Please design the battery deck of a six-motor drone. It lies on six posts with M3 threads and 5 mm hexagon ends, at (±23.5, ±23.5) and (±70, 0) mm from its centre. A battery of 0.6 kg is strapped on top with 25 mm webbing that runs along x and passes under the deck. Packs differ in width, so give the user a choice of strap positions. Landings reach 3 g, which makes 18 N. Small wiring is tied down along the edges with cable ties, and a few spare M3 holes are welcome. Every gram counts, and the shop can't cut carbon fibre. One per aircraft, 2,000 a year.

18 N spread over six posts is a light load, so the deck is routed from 1.2 mm phenolic laminate. It measures 157 × 65 mm, just enough to reach past the outer posts and hold the slots.

Six strap slots, 36 mm long, lie in pairs at x = ±25.5, ±44 and ±62, so a strap can span 51, 88 or 124 mm between slot centres. Webbing 25 mm wide reaches 12.5 mm from the centre line and passes between the posts at y = ±23.5 without touching them.

Eight bent slits, 2 mm wide, run near the long edges for cable ties. Between them the edge is cut back by 5 mm. Four spare M3 holes sit at (±40, ±21.5), beyond the ends of the strap slots. All screw holes are 3.2 mm.

Three self-adhesive pads of firm EVA foam, 5 mm thick, give the battery a flat seat. M3 cap screws have heads 5.5 mm wide and 3 mm high, and those at (±23.5, ±23.5) leave only 41.5 mm free between them along x. On the bare deck a wider pack would be strapped down onto the heads, which can dent or pierce its cells. One pad, 38 mm along x and 50 mm along y, lies in the middle of the deck. Two more, 6 mm along x and 36 mm along y, lie between the strap slots at x = ±34.75 and steady the wide packs. All three are plain rectangles that miss the heads, the slots and the cable ties, and together they add about 2 g. The pack then lies 2 mm above the heads, and the 18 N of a landing press even the middle pad alone with less than 0.01 N/mm².

The model, in FreeCAD:

```python
"""Deck."""

import math

import FreeCAD as App
import Part
from FreeCAD import Vector

THIN_SHEET = 1.2
M3_CLEAR = 3.2
ROUTED_R = 1.2  # corners of the routed plates
POST_SQUARE, POST_X = 23.5, 70
DECK_EDGE = [(75, 7), (78.5, 10.5), (78.5, 26), (72, 32.5), (55, 32.5), (50.5, 27.5), (38, 27.5), (33.5, 32.5), (13.5, 32.5), (9, 27.5)]
STRAP_X = (25.5, 44, 62)  # 5 mm foam pads, stuck on between the slots, hold the pack off the screw heads
STRAP_SLOT = [(4.2, 5), (5.7, 7), (5.7, 14.5), (2.7, 18)]  # for 20 to 25 mm battery straps
TIE_W = 2
TIE_SLITS = [[(13.5, 27), (15.5, 29), (31.5, 29), (33.5, 27)], [(55, 27), (57, 29), (70.5, 29), (74.5, 25)]]
DECK_SPARE = (40, 21.5)


def halved(points):
    """A whole outline from the half that lies above the x axis."""
    return points + [(x, -y) for x, y in reversed(points) if y]


def quartered(points):
    """A whole outline from its first quarter."""
    return halved(points + [(-x, y) for x, y in reversed(points) if x])


def four(x, y):
    return [(x, y), (-x, y), (-x, -y), (x, -y)]


def corners(points):
    """Each point of a closed path, with the directions into and out of it."""
    path = [Vector(x, y, 0) for x, y in points]
    for a, b, c in zip(path[-1:] + path[:-1], path, path[1:] + path[:1]):
        yield b, (b - a).normalize(), (c - b).normalize()


def plate(bends):
    """A sheet whose corners are single points or arcs through three points."""
    edges = []
    for bend, following in zip(bends, bends[1:] + bends[:1]):
        if len(bend) == 3:
            edges.append(Part.Arc(*bend).toShape())
        edges.append(Part.LineSegment(bend[-1], following[0]).toShape())
    return Part.Face(Part.Wire(edges)).extrude(Vector(0, 0, THIN_SHEET))


def outline(points, radius):
    """A polygon with rounded corners."""
    bends = []
    for p, u, v in corners(points):
        half = u.getAngle(v) / 2
        trim = radius * math.tan(half)
        inward = (v - u).normalize()
        bends.append([p - u * trim, p + inward * (radius / math.cos(half) - radius), p + v * trim])
    return plate(bends)


def slit(points, width):
    """A narrow slot along a bent line."""
    r = width / 2
    bends = []
    # along the line and back, keeping to its right side
    for p, u, v in corners(points + points[-2:0:-1]):
        m, n = Vector(u.y, -u.x, 0), Vector(v.y, -v.x, 0)
        if u.cross(v).z > -1e-9:  # round ends and outer corners
            bends.append([p + m * r, p + (u - v).normalize() * r, p + n * r])
        else:  # sharp inner corners
            bends.append([p + (m + n) * (r / (1 + m.dot(n)))])
    return plate(bends)


def tie_slits():
    return [[(sx * x, sy * y) for x, y in line] for line in TIE_SLITS for sx, sy in four(1, 1)]


POST_SPOTS = four(POST_SQUARE, POST_SQUARE) + [(POST_X, 0), (-POST_X, 0)]

deck = outline(quartered(DECK_EDGE), ROUTED_R)
strap_slot = outline(quartered(STRAP_SLOT), ROUTED_R)
cuts = [strap_slot.translated(Vector(s * x, 0, 0)) for x in STRAP_X for s in (-1, 1)]
cuts += [slit(line, TIE_W) for line in tie_slits()]
cuts += [Part.makeCylinder(M3_CLEAR / 2, THIN_SHEET, Vector(x, y, 0)) for x, y in POST_SPOTS + four(*DECK_SPARE)]

result = deck.cut(cuts)
Part.show(result)
```
